At a food conveyor's discharge end, one of these on each side carries the drive drum's bearing. Datum: drum axis, x toward the discharge, z up, in mm.

- Side rail: 6 thick, ends at x −60, lower edge at z −56. M6 threads at x −140 and −85, z ±26.
- Flange bearing: M8 screws at z ±35.5; its inner ring, 30 across, must turn freely.
- Plastic finger guard on the inner face: M5 screws at (34, 0) and (−43, ±25).
- Belt scraper: one M8 screw into its end at (−12, −67). It must slide out toward the discharge for washing, without removing the screw.
- Gearmotor, on one side only: a longer rail screw at (−85, 26) also holds its torque arm, which turns the plate with up to 40 N m.

The belt's outside runs at radius 46 round the drum; nothing may reach past x 46. The bearing pulls with up to 1,000 N toward the rail. Washed daily. 40 a year.

The 1,000 N pull runs along the drum's axis height, midway between the two rows of rail screws, so it puts no turning moment on them in the plate's plane. On the drive side the gearmotor does: 40 N m over four screws, each 38 mm from their middle, is about 265 N a screw. With the pull's 250 N that makes 515 N at most; an M6 screw tightened to 6 kN holds about 900 N by friction (0.15). A flat plate is enough. At 8 mm it gives the bearing's tapped M8 holes more than six turns. Stainless 304 stands the washing.

The nose ends at x 42, 4 mm short of the belt's outside. A 35 mm hole clears the bearing's inner ring.

Below the drum the plate drops to z −80. That leaves 8.5 mm of metal under a 9 mm slot, which runs from x −12 out through the nose; the scraper's screw is loosened and slides out along it. Behind x −67 the lower edge is level with the rail's.

Laser cutting gives the whole outline. The precise holes are then drilled and tapped in a jig.

CAD program (CadQuery, mm):

```python
"""Head plate, drawn flat: the drum's axis is at x 1005, y 764; y is the brief's z, and z here runs outward from the face on the rail."""

import cadquery as cq

CLEAR = {3: 3.4, 4: 4.5, 5: 5.5, 6: 6.6, 8: 9, 16: 17.5}  # ISO 273, medium
DRUM_D = 89
DRUM_Z = 764
HEAD_X = 1005
RAIL_Z, RAIL_X = (708, 806), (-1640, 945)
SIDE_T = 8  # this plate's thickness
ROW_Z = (738, 790)  # the two rows of screws in the rails
HEAD_PLATE_X, HEAD_PLATE_LOW, HEAD_SCREW_X, NOSE_L = 845, 684, (865, 920), 42
NIP_REACH = (58, 120)
NIP_SCREW = (-34, 15, 25)
SHAFT_D = 20
FLANGE_BOLTS = 71
SCRAPER_BAR = 20
SCRAPER_Z = 697
BLADE_T = 4
SIDES = (-1, 1)

BED_TOP = DRUM_Z + DRUM_D / 2
HEAD_SCREWS = [(x, z) for x in HEAD_SCREW_X for z in ROW_Z]
NIP_SCREWS = [(HEAD_X - NIP_SCREW[0], DRUM_Z)] + [
    (HEAD_X - NIP_REACH[0] + NIP_SCREW[1], DRUM_Z + s * NIP_SCREW[2]) for s in SIDES
]
BEARING_SCREWS = [(HEAD_X, DRUM_Z + s * FLANGE_BOLTS / 2) for s in SIDES]
SCRAPER_X = HEAD_X - SCRAPER_BAR / 2 - BLADE_T / 2

nose, top = HEAD_X + NOSE_L, BED_TOP + 1

plate = (
    cq.Workplane("XY")
    .polyline(
        [
            (HEAD_PLATE_X, RAIL_Z[0]),
            (RAIL_X[1] - 7, RAIL_Z[0]),
            (RAIL_X[1] - 7, HEAD_PLATE_LOW),
            (nose, HEAD_PLATE_LOW),
            (nose, top),
            (HEAD_PLATE_X, top),
        ]
    )
    .close()
    .extrude(SIDE_T)
    .edges("|Z")
    .fillet(5)
)

plate = (
    plate.faces(">Z")
    .workplane(origin=(0, 0, SIDE_T))
    .pushPoints(HEAD_SCREWS)
    .hole(CLEAR[6])
    # the scraper's screw slides out of this slot for washing
    .pushPoints([(nose, SCRAPER_Z)])
    .slot2D(2 * (nose - SCRAPER_X) + CLEAR[8], CLEAR[8])
    .cutBlind(-SIDE_T)
    .pushPoints(NIP_SCREWS)
    .hole(CLEAR[5])
    .pushPoints([(HEAD_X, DRUM_Z)])
    .hole(SHAFT_D + 15)
    .pushPoints(BEARING_SCREWS)
    .hole(8)
)

result = plate
```
